The body of a hexacopter is two plates with six arm clamps between them. This wall closes the bay between two neighbouring clamps. Origin on the aircraft's vertical axis at mid-height, x out through the middle of the bay.

- The arms run at 30 degrees to either side of x. The clamps' flat sides lie 20 mm from the arms' centre lines, and end 127.5 mm out.
- Each clamp's side has two M3 threads, 122 mm out along the arm and 6 mm above and below mid-height.
- The plates are 32 mm apart. Their edge is at x = 119 up to 33.5 mm either side of the bay's middle. From there it slants out to x = 123.4, 42.3 mm from the middle, and then crosses each arm squarely, 128 mm out, to cover the clamps. Nothing should stick out past it.
- Wiring needs the room inside x = 110.
- The wall goes on, and comes off, from outside.
- It keeps out stones and grass, and takes a 20 N push at its middle.
- 300 a year.

The bay widens outward, so a wedge-ended panel slides straight in from outside and seats on both clamps. At this number it is printed in PA12, which makes the slanting screw recesses without tools.

The panel is 2 mm thick, and 31.5 mm high to leave 0.25 mm at each plate. A 20 N push over the 66 mm between its ends gives 20 x 66 / 4 = 330 N mm. On a flat 31.5 x 2 mm section that is 16 MPa, well within PA12. Three sloped ribs, 1.5 mm proud, stiffen it further, and their crests stay 0.5 mm inside the plates' edge.

At each end the wall thickens into a flange against the clamp. Two screws pass through 3 mm of it. Their 6.2 mm recesses run out through the front, so a key reaches the heads from outside.

CAD program (CadQuery, mm):

```python
"""Side wall."""

import math
import cadquery as cq

SIDES = (1, -1)
BODY_GAP = 32
M3_CLEAR = 3.4
EAR_HALF = 25
FLAT_R = 119
FLAT_HALF = 33.5
BLOCK_FACE = 127.5
BLOCK_W = 40
WALL_SCREW_R, WALL_SCREW_DZ, WALL_FLANGE, HEAD_RECESS_D = 122, 6, 3, 6.2
WALL_INSET, WALL_T, WALL_END_R, RIB_H, WALL_PLAY = 0.5, 2, 116, 1.5, 0.25
RIB_EDGE, RIB_MIDDLE, RIB_SLOPE = 3.5, 2, 2


def polar(angle, r, t=0):
    """The point r out along the direction at that angle, and t to its left."""
    c, s = math.cos(math.radians(angle)), math.sin(math.radians(angle))
    return (r * c - t * s, r * s + t * c)


def both_sides(half):
    """A closed outline from its half at y > 0."""
    return half + [(x, -y) for x, y in reversed(half)]


crest, side = FLAT_R - WALL_INSET, BLOCK_W / 2
face, height = crest - RIB_H, BODY_GAP - 2 * WALL_PLAY
inside = face - WALL_T
heel = (inside - WALL_END_R * math.cos(math.radians(30))) * 2
half = [(face, FLAT_HALF - 3), polar(30, BLOCK_FACE, -EAR_HALF + WALL_INSET), polar(30, BLOCK_FACE, -side),
        polar(30, WALL_END_R, -side), polar(30, WALL_END_R, -heel)]
wall = (
    cq.Workplane("XY").workplane(offset=-height / 2)
    .polyline(both_sides(half)).close().extrude(height)
    .edges("|Z").edges(">X").fillet(2)
)

rib_half = [(inside, height / 2), (crest, height / 2), (crest, height / 2 - RIB_EDGE),
            (face, height / 2 - RIB_EDGE - RIB_SLOPE), (face, RIB_MIDDLE / 2 + RIB_SLOPE), (crest, RIB_MIDDLE / 2)]
ribs = (
    cq.Workplane("XZ")
    .polyline(both_sides(rib_half)).close().extrude(FLAT_HALF + 1, both=True)
)
wall = wall.union(ribs)

for s in SIDES:
    for z in SIDES:
        seat = cq.Plane(
            origin=(*polar(s * 30, WALL_SCREW_R, -s * (side + WALL_FLANGE)), z * WALL_SCREW_DZ),
            xDir=(0, 0, 1),
            normal=(*polar(s * 30, 0, -s), 0),
        )
        wall = wall.cut(cq.Workplane(seat).circle(HEAD_RECESS_D / 2).extrude(25))
        wall = wall.cut(cq.Workplane(seat).circle(M3_CLEAR / 2).extrude(-WALL_FLANGE))

result = wall
```
